A hand lever with a cam locks the folding arm of a quadcopter. Origin: its pivot pin; x along the links toward the motor, y away from the arm; mm.

- Pivot: 3 mm pin between two links 8.4 apart.
- Seat: a hard flat 6.4 from the pivot, its normal turned 30° from x toward +y. Shut, the cam pulls 1,100 N against it, and must stay shut by itself.
- Stop: 3 mm pin at (46.3, 0).
- Clear the seat's horn (to x = 16.3, y = 4.5), an 8 mm trunnion at (60, 0), a lug (x = 66 to 75, to y = 4.5), and a 10 mm spring stack and 7 mm screw head on the links' line, x = 75 to 85.
- It opens 118° without touching the 32 mm stub, whose axis is at y = -21.
- It houses a 3 mm safety pawl on a 2 mm pin at (46.3, 5.8), and the pawl's spring, 2.8 x 6.5, at x = 51.8.
- Worked by bare hand, outdoors. Make 600 a year.

The cam is a 4.8 mm radius set 1.7 mm off the pivot. Its throw gives at most 1,100 N x 1.7 mm = 1.9 N m, or about 20 N at a lever end 91 mm from the pin. Shut, it stands 12° past centre and the lever rests on the stop pin, so the pull holds it closed. The thinnest wall round the pivot is still 1.6 mm.

The lever is 8 mm wide, which leaves 0.2 mm beside each link. Its underside clears the horn by 2.1 mm and the spring stack by 0.4 mm. The heel is cut back at 20° to pass the stub. A 3.2 mm slot takes the pawl; part of it is roofed, and the spring sits in a hole there.

Throw depends on where the bore lies in the cam. Both are therefore machined in one set-up from 7075-T6, and hard anodising protects the rubbing face.

A plain profile would leave the long edges along both flanks sharp, which a bare hand should not pull on. They are therefore broken by 0.5 mm, from the lever's end to the neck below the cam. The cam's own edges stay square, so that it bears on the seat over its full 8 mm. The mouth of the pawl's slot in the lever's back is still drawn sharp, and the thumb that presses the pawl meets it. Before the lever is made, this edge must be broken by 0.5 mm too.

The model, in FreeCAD:

```python
"""Latch lever. Origin: the end of the stub, on its axis. The pivot is at (-5.3, -21); x runs as in the brief, y the other way, toward the arm."""

import FreeCAD as App
import Part
from FreeCAD import Vector
from math import cos, radians, sin, sqrt, tan

DISC_D = 10
LATCH_LINE, LATCH_W, LATCH_PIN_D, LATCH_PLAY = -21, 8, 3, 0.04
CAM_PIN_X, STOP_PIN_X, CAM_R, CAM_THROW = -5.3, 41, 4.8, 1.7
SEAT_ANGLE, PAST_CENTRE = 30, 12  # the seat is hooked by more than the angle of friction; shut, the cam stands past its dead centre
CAM = Vector(CAM_PIN_X + CAM_THROW * cos(radians(SEAT_ANGLE - PAST_CENTRE)), LATCH_LINE - CAM_THROW * sin(radians(SEAT_ANGLE - PAST_CENTRE)), 0)
HORN_Y = -25.5
LEVER_END, LEVER_BACK, LEVER_BELLY, HEEL_ANGLE = 86, -31, -24.5, 20
PAWL_PIVOT = (STOP_PIN_X, -26.8)
PAWL_PIN_D = 2
PAWL_SLOT_W = 3.2
PAWL_SLOT, PAWL_ROOF_Y, PAWL_SPRING_AT = (31, 43, 50), -27.8, (46.5, -29)  # centres: the slot is open to the second, and roofed to the third
PAWL_SPRING_D = 2.8
PAWL_SPRING_L = 6.5
EDGE_BREAK = 0.5  # along the flanks, for a bare hand

BACKWARD = Vector(0, 1, 0)


def slot_face(start, end, y):
    """Slot across the lever at y, with its end centres at start and end."""
    r = PAWL_SLOT_W / 2
    a, b = Vector(start, y, -r), Vector(end, y, -r)
    c, d = Vector(end, y, r), Vector(start, y, r)
    return Part.Face(Part.Wire([
        Part.LineSegment(a, b).toShape(),
        Part.Arc(b, Vector(end + r, y, 0), c).toShape(),
        Part.LineSegment(c, d).toShape(),
        Part.Arc(d, Vector(start - r, y, 0), a).toShape(),
    ]))


def pin_hole(x, y, radius):
    return Part.makeCylinder(radius, 2 * LATCH_W, Vector(x, y, -LATCH_W))


toe_y, over_horn, over_lug, throat_r, heel = LATCH_LINE - LATCH_PIN_D / 2, HORN_Y - 2.1, LATCH_LINE - DISC_D / 2 - 0.4, 1.6, radians(HEEL_ANGLE)
heel_top = (CAM.x - CAM_R * cos(heel), CAM.y - CAM_R * sin(heel))  # the heel is cut back to clear the stub when the lever is open
back = [(heel_top[0] + (heel_top[1] - LEVER_BACK) * tan(heel), LEVER_BACK), (20, LEVER_BACK), (LEVER_END - 16, -29.8), (LEVER_END, -28.6)]
belly = [(LEVER_END, over_lug), (52, over_lug), (49, toe_y), (38, toe_y), (35, LEVER_BELLY), (23, LEVER_BELLY), (14, over_horn)]
throat_y = over_horn + throat_r
throat_x = CAM.x + sqrt((CAM_R + throat_r) ** 2 - (throat_y - CAM.y) ** 2)
throat = Vector(throat_x, throat_y, 0)
neck = Vector(1, -6, 0)  # from the throat to the heel: the cam lies behind it, all else before it

points = [Vector(x, y, 0) for x, y in [heel_top, *back, *belly, (throat_x, over_horn)]]
cam_end = CAM + (throat - CAM) * (CAM_R / (CAM_R + throat_r))
side = Part.Wire([
    *Part.makePolygon(points).Edges,
    Part.Arc(points[-1], throat - Vector(throat_r, 0, 0), cam_end).toShape(),  # clears the tip of the horn
    Part.Arc(cam_end, CAM + Vector(0, CAM_R, 0), points[0]).toShape(),
])
whole = Part.Face(side).extrude(Vector(0, 0, LATCH_W)).translated(Vector(0, 0, -LATCH_W / 2))
for corner, radius in ((back[0], 4), (back[-1], 1), (belly[0], 1), (belly[1], 2), (belly[4], 2), (belly[6], 8)):
    at = Vector(corner[0], corner[1], 0)
    edge = min(whole.Edges, key=lambda e: e.CenterOfMass.distanceToPoint(at))
    whole = whole.makeFillet(radius, [edge])

before_neck = Part.makeBox(200, 100, 2 * LATCH_W, Vector(-100, -100, -LATCH_W))
before_neck.Placement = App.Placement(throat, App.Rotation(Vector(0, -1, 0), neck))
lever = whole.common(before_neck).Solids[0]  # or the chamfer would run on round the cam
lever = lever.makeChamfer(EDGE_BREAK, [
    e for e in lever.Edges
    if abs(e.CenterOfMass.z) > LATCH_W / 2 - 0.1 and (e.CenterOfMass - throat).dot(neck) > 0.01
])
lever = lever.fuse(whole.cut(before_neck)).removeSplitter()  # the cam keeps its full width

for (start, end), floor in ((PAWL_SLOT[:2], LEVER_BACK - 1), (PAWL_SLOT[1:], PAWL_ROOF_Y)):
    lever = lever.cut(slot_face(start, end, floor).extrude(BACKWARD * (LATCH_LINE - floor)))
lever = lever.cut(Part.makeCylinder(PAWL_SPRING_D / 2 + 0.1, PAWL_SPRING_L, Vector(*PAWL_SPRING_AT, 0), BACKWARD))
lever = lever.cut(pin_hole(CAM_PIN_X, LATCH_LINE, (LATCH_PIN_D + LATCH_PLAY) / 2))
lever = lever.cut(pin_hole(*PAWL_PIVOT, PAWL_PIN_D / 2))  # for a coiled spring pin

result = lever.removeSplitter()
Part.show(result)
```
